The swivel of a heavy caster turns in two grease-packed roller bearings inside a round housing. Its top is open, and needs closing against dust and water that drips through from the deck. Heights count from the housing's top face.

- The housing is 175 mm across, with a bore of 140 mm that is ground for a bearing.
- Four M6 threads lie on a 158 mm circle, 14 mm deep.
- The swivel pin turns with its end 6 mm below the face.
- The deck's underside is 28 mm above the face once the caster is fitted.
- The bearings are set by a nut on the pin, so there is no thrust on this part, only grease pressure from a hand gun.
- Fitters remove it on the bench to adjust that nut.
- 120 a year.

No bearing load reaches this part, so sealing and room decide its shape. It is a solid disc with a shallow spigot, turned from C45 bar and blackened.

The disc is 175 mm across, flush with the housing, and 8 mm thick, which keeps it flat between four screws. With their 4 mm heads it takes up 12 of the 28 mm below the deck.

The spigot is 139.8 mm in diameter, so it drops into the ground bore by hand and centres the holes over their threads. It is only 3 mm deep: the pin's end turns 6 mm below the face, and 3 mm of air remain. The holes are 6.6 mm, normal clearance for M6. Chamfered edges help it into the bore.

Bare turned faces alone would not keep water out: they meet between screws 112 mm apart, and the chamfer on the disc's lower edge holds drips right at the seam. So each time the cap is fitted, both faces are wiped free of grease and old compound, and the disc's underside gets an unbroken 2 mm bead of non-hardening, oil-resistant sealing compound, laid in the 5.8 mm between the spigot and the screw holes. Water that creeps in at the rim or down a screw stops at the bead, and the cap still comes off when the nut needs adjusting.

The model, in CadQuery:

```python
"""Swivel cap."""

import cadquery as cq

CLEAR = {3: 3.4, 4: 4.5, 5: 5.5, 6: 6.6, 8: 9, 12: 13.5, 16: 17.5}  # ISO 273, medium
LEAD = 1  # lead-in chamfer of turned pieces
TAPER = (90, 140, 32)
SWIVEL_D = 175
CAP_T = 8
CAP_SPIGOT = 3
CAP_PCD = 158  # a bead of sealing compound goes inside the screws at each fitting

hole_d = CLEAR[6]

spigot = (
    cq.Workplane("XY")
    .circle((TAPER[1] - 0.2) / 2)
    .extrude(-CAP_SPIGOT)
    .faces("<Z")
    .edges()
    .chamfer(LEAD)
)

result = (
    cq.Workplane("XY")
    .circle(SWIVEL_D / 2)
    .extrude(CAP_T)
    .faces("<Z or >Z")
    .edges()
    .chamfer(LEAD)
    .union(spigot)
    .faces(">Z")
    .workplane(origin=(0, 0, 0))
    .polarArray(CAP_PCD / 2, 45, 360, 4)
    .hole(hole_d)
)
```
